- Closes the back of a small potted cable junction for good, and hangs it on a clip that stands on a fixator's ring. It must come off the clip by hand.
- Datum: x outward from the clip's hole, z up from the ring's top.
- Junction body: 27 mm wide, from z = −4.5 to 21, corners 3.5 mm, in PC-ABS. Its rim lies at x = 14.5. From it a lip 1 mm thick, set 1 mm inside the skin, rises to x = 13.5.
- Clip: a dovetail rail from z = 2 to 10, 6 mm wide at x = 8.6 and 8.6 mm wide at x = 10.55; its top 1 mm narrows for a lead-in. It stands on an upright face at x = 8.45. Above it a sprung barb, 5 mm wide and reaching out to x = 9.4, catches downward at z = 18.25.
- Ring: below z = 0 its edge reaches out to x = 10.5, and the junction hangs in front of it.
- The junction slides down onto the rail.
- Showers and knocks; cables may snag.
- 1,200 a year.

A permanent, tight joint to a PC-ABS body suggests the same plastic and an ultrasonic weld. The cover's rim fits round the lip with 0.1 mm of play, which locates it and hides the melt. Inside the rim a ridge 0.35 mm high and 0.6 mm wide runs along the middle of the lip and melts first. The welding horn presses on the back, 2.7 mm from the seam.

A pad 13 mm wide stands 2.2 mm out from the back and holds the dovetail groove, with 0.25 mm of play a side at the rail's root. The groove's floor is 9.4 mm wide, which leaves 0.13 mm a side at the rail's wide edge at z = 9, just under the rail's lead-in, where the groove's draft has taken most. With a floor of 9.1 mm the wide edge would have only 0.1 mm to begin with; the draft would use that up by z = 9, and the junction might jam before it is down. The groove ends at z = 10, so the junction rests on the rail's top. The pad's own top is at z = 18, just under the barb, which locks it.

On the way down the barb would rub on the pad. A shallow channel 6 mm wide, up to z = 14.5, keeps it free until the dovetail has taken hold.

The groove needs a slide in the mould; its walls have 0.55° of draft.

CAD program (CadQuery, mm):

```python
"""Splitter cover. Its rim locates it round the body's lip, and hides the melt. Its ridge is welded to that lip by a horn on its back, 2.7 from the seam."""

import cadquery as cq

DRAFT = 0.7
RIDGE_H, RIDGE_W, RIDGE_TIP = 0.35, 0.6, 0.05  # an ultrasonic weld's energy director, of 76 degrees
SPLIT_BACK = 10.8
SPLIT_SEAM = 14.5
SPLIT_W = 27
SPLIT_BOTTOM = -4.5
SPLIT_TOP = 21
SPLIT_WALL = 2
SPLIT_STEP, SPLIT_WELD, SPLIT_PLAY = 1, 13.5, 0.1  # the body's lip starts so far inside the skin, and rises to the weld
RAIL_X = 8.6
RAIL_ROOT = 6
RAIL_TIP = 8.6
RAIL_STOP = 10
RAIL_TOP = 18
SPLIT_BARB_W = 5
SPLIT_BARB = 0.8
CHANNEL_TOP = 14.5
GROOVE_FLARE = 0.15  # the groove's floor is wider by so much a side, or its draft would jam it on the rail


def pad(width, height, corner):
    return cq.Sketch().rect(width, height).vertices().fillet(corner)


def across(x, z):
    """A workplane square to x, centred at height z, that faces the cover's back."""
    return cq.Workplane("ZY", origin=(x, 0, z))


def splitter_plan(inset=0):
    return pad(SPLIT_TOP - SPLIT_BOTTOM - 2 * inset, SPLIT_W - 2 * inset, max(3.5 - inset, 0.8))


def weld_ridge():
    """An energy director round the cover. It is drawn as moulded, sunk in the face that it melts into."""
    middle = (SPLIT_STEP + SPLIT_WALL) / 2
    outer, inner = (
        across(SPLIT_WELD + RIDGE_H, MID_Z)
        .placeSketch(
            splitter_plan(middle + side * RIDGE_TIP / 2),
            splitter_plan(middle + side * RIDGE_W / 2).moved(cq.Location((0, 0, RIDGE_H))),
        )
        .loft(ruled=True)
        for side in (-1, 1)
    )
    return outer.cut(inner)


def cover_groove():
    """The dovetail, and above it a channel in which the clip's barb runs free until the dovetail has taken hold."""
    play = 0.25
    root = RAIL_ROOT / 2 + play
    tip = RAIL_TIP / 2 + play + GROOVE_FLARE
    floor = SPLIT_BACK - 0.25 + play
    dovetail = (
        cq.Workplane("XY")
        .polyline([(RAIL_X - 0.6, -root), (RAIL_X, -root), (floor, -tip),
                   (floor, tip), (RAIL_X, root), (RAIL_X - 0.6, root)])
        .close()
        .extrude(RAIL_STOP, taper=0.55)
    )
    channel = (
        cq.Workplane("XY", origin=(RAIL_X, 0, 0))
        .placeSketch(pad(2 * SPLIT_BARB + 0.6, SPLIT_BARB_W + 1, 0.5))
        .extrude(CHANNEL_TOP, taper=0.55)
    )
    return dovetail.union(channel)


MID_Z = (SPLIT_TOP + SPLIT_BOTTOM) / 2
rim = SPLIT_SEAM - SPLIT_PLAY

cover = (
    across(rim, MID_Z)
    .placeSketch(splitter_plan())
    .extrude(rim - SPLIT_BACK, taper=DRAFT)
    .faces("<X").edges().fillet(1.5)
    .faces(">X").edges().chamfer(0.25)
)
pocket = (
    across(rim, MID_Z)
    .placeSketch(splitter_plan(SPLIT_STEP - SPLIT_PLAY))
    .extrude(rim - SPLIT_WELD)
)
boss = (
    across(SPLIT_BACK, (RAIL_TOP + 0.3) / 2)
    .placeSketch(pad(RAIL_TOP - 0.3, RAIL_TIP + 4.4, 0.5))
    .extrude(SPLIT_BACK - RAIL_X)
)

result = cover.cut(pocket).union(weld_ridge()).union(boss).cut(cover_groove())
```
